In a resin dryer, the upright duct that carries the dried air to the roof is bolted together at one flanged joint. A leak there wastes dry air. Design the seal for this joint.

- Both flanges: 260 outside, 8 thick, welded round tube of 203 outside diameter.
- Six M8 screws on a 235 circle, the first 30° from the flange's cross axis. The lower flange is tapped, the upper has 9 mm holes.
- The laser-cut faces are not machined after welding.
- Air inside: up to 14 kPa over the room, and always under 180 °C.
- The joint lies level, and the upper duct is lowered onto it from above.
- 25 a year.

With under 180 °C and only 14 kPa to hold, a soft material is the right one: it follows faces that welding has pulled slightly out of flat. I use 2 mm silicone sheet, laser-cut, since 25 a year would not repay a cutting die.

The gasket covers the whole flange, 260 outside and 203 inside, with six 9 mm holes on the 235 circle. A narrow ring inside the screws would also seal, but it could slip unseen while the duct is lowered. The full gasket can slip then too, as the screws go in only once the duct is down. But a shift shows at the rim and in the screw holes, where it can be put right, and from then on the screws hold the gasket in place.

Between the bore and the edge of each hole 11.5 mm of sealing width remains, and 8 mm lies outside the holes. The bore matches the tube's outside, so no edge hangs into the air stream.

The part in CadQuery (millimetres):

```python
"""Duct gasket."""

import cadquery as cq

DUCT_D = 203
GASKET_T = 2
DUCT_FLANGE = (260, 235, 6)  # rim, bolt circle, screws M8
CLEAR = {4: 4.5, 5: 5.5, 6: 6.6, 8: 9, 10: 11, 12: 13.5}

rim, bolt_circle, screws = DUCT_FLANGE
screw = CLEAR[8]

result = (
    cq.Workplane("XY")
    .circle(rim / 2)
    .circle(DUCT_D / 2)
    .polarArray(bolt_circle / 2, 180 / screws, 360, screws)
    .circle(screw / 2)
    .extrude(GASKET_T)
)
```
